Job: hold one end of a spare high-voltage fuse lying level in front of a wall. Three of these sit one above another on an upright steel bar, 30 mm wide and 4 mm thick, whose flat front face is 8 mm from the wall. They repeat every 123 mm, measured top to top.

The fuses have end caps 45 mm across and 33 mm long, and bodies 50 to 88 mm across. Each must settle back after a knock, must not roll off forwards, and must lift out to the front with the places above and below filled. The porcelain must not be chipped.

One hook takes 30 N in service and 60 N at proof, with no lasting bend. Nothing may reach more than 92 mm in front of the bar's face. Mass: 85 g at most. Indoor air with some condensation. Quantity: 9,000 a year.

One strip has to centre a 45 mm cap and still retain an 88 mm body. I bend it into a trough of 23 mm inside radius, rounded shoulders, a wide arc of 37 mm radius, and a lip leaning 35° outward. Bodies over 74 mm rest between the flat tab and the lip. The lip ends 81 mm from the bar, leaving a 90.2 mm mouth below the next hook.

Those thick bodies wedge the lip with 60 / sin 35° = 105 N at proof. The worst lever is 59.5 mm, so a 30 × 2 mm strip sees 105 × 59.5 / 20 = about 311 MPa. That needs S355. A 2.5 mm strip in milder steel would weigh about 91 g, over the limit.

The 34 mm tab has two 7 mm holes for plug welds, which leave no head against the porcelain and stop the hook swivelling. The lip stays below them for torch access.

At 9,000 a year, a compound die cuts the blank and a multi-slide forms it. Tumbling rounds the edges.

CAD program (build123d, mm):

```python
"""Hook. Origin at the top of the tab, on the face toward the bar."""

from math import acos, cos, degrees, radians, sin
from build123d import *

DEPTH = 89  # wall to the tip of a lip
BAR_W = 30
BAR_T = 4
SEAT_OFFSET = 4
HOOK_H = 81
HOOK_W = BAR_W  # flush, so that one fence lines up bar and hooks for welding
HOOK_T = 2
HOOK_CORNER_R = 3
TAB_L = 34
CRADLE_R = 37  # bodies to 74 across lie on the shoulders, thicker ones between tab and lip
TROUGH_R = 23  # DIN 43625 contact cap, 45 across, with room for the coat
SHOULDER_R = 8  # inside
LIP_LEAN = 35  # wide enough that a thick body does not jam
PLUG_D = 7  # weld metal fills the hole to a shallow dimple; it is drawn open
PLUG_PITCH = 17.5
PLUG_DROP = 9  # top of the tab to the first one
BAR_FRONT = SEAT_OFFSET + BAR_T
PLUG_DROPS = (PLUG_DROP, PLUG_DROP + PLUG_PITCH)
TROUGH_DROP = HOOK_H - HOOK_T - TROUGH_R - TAB_L  # its centre below the cradle's
LIP_ROOT = BAR_FRONT + (HOOK_T + CRADLE_R) * (1 + cos(radians(LIP_LEAN)))
LIP_L = (DEPTH - LIP_ROOT) / sin(radians(LIP_LEAN))


def corner_angle(a, b, opposite):
    """The angle between sides a and b of a triangle."""
    return degrees(acos((a**2 + b**2 - opposite**2) / (2 * a * b)))


def hook_bends():
    """Inside radius and angle of each bend from tab to lip; positive bends close round the fuse."""
    to_cradle, to_trough = (radius + HOOK_T + SHOULDER_R for radius in (CRADLE_R, TROUGH_R))
    # Slope of the strip where a shoulder meets the cradle, and the trough
    cradle = corner_angle(TROUGH_DROP, to_cradle, to_trough)
    trough = 180 - corner_angle(TROUGH_DROP, to_trough, to_cradle)
    shoulder = (SHOULDER_R, cradle - trough)
    return [(CRADLE_R, 90 - cradle), shoulder, (TROUGH_R, 2 * trough), shoulder, (CRADLE_R, 90 - LIP_LEAN - cradle)]


with BuildPart() as hook:
    with BuildLine() as middle:
        edge = Line((-HOOK_T / 2, 0), (-HOOK_T / 2, -TAB_L))
        for radius, angle in hook_bends():
            edge = JernArc(edge @ 1, edge % 1, radius + HOOK_T / 2, -angle)
        PolarLine(edge @ 1, LIP_L, 90 + LIP_LEAN)
    with BuildSketch():
        Rectangle(HOOK_T, HOOK_W, align=(Align.MAX, Align.CENTER))
    sweep(path=Plane.XZ * middle.wire())
    ends = hook.faces().sort_by(SortBy.AREA)[:2]
    fillet(ends.edges().group_by(SortBy.LENGTH)[0], HOOK_CORNER_R)
    with BuildSketch(Plane.YZ):
        with Locations([(0, -drop) for drop in PLUG_DROPS]):
            Circle(PLUG_D / 2)
    extrude(amount=-HOOK_T, mode=Mode.SUBTRACT)

result = hook.part
```
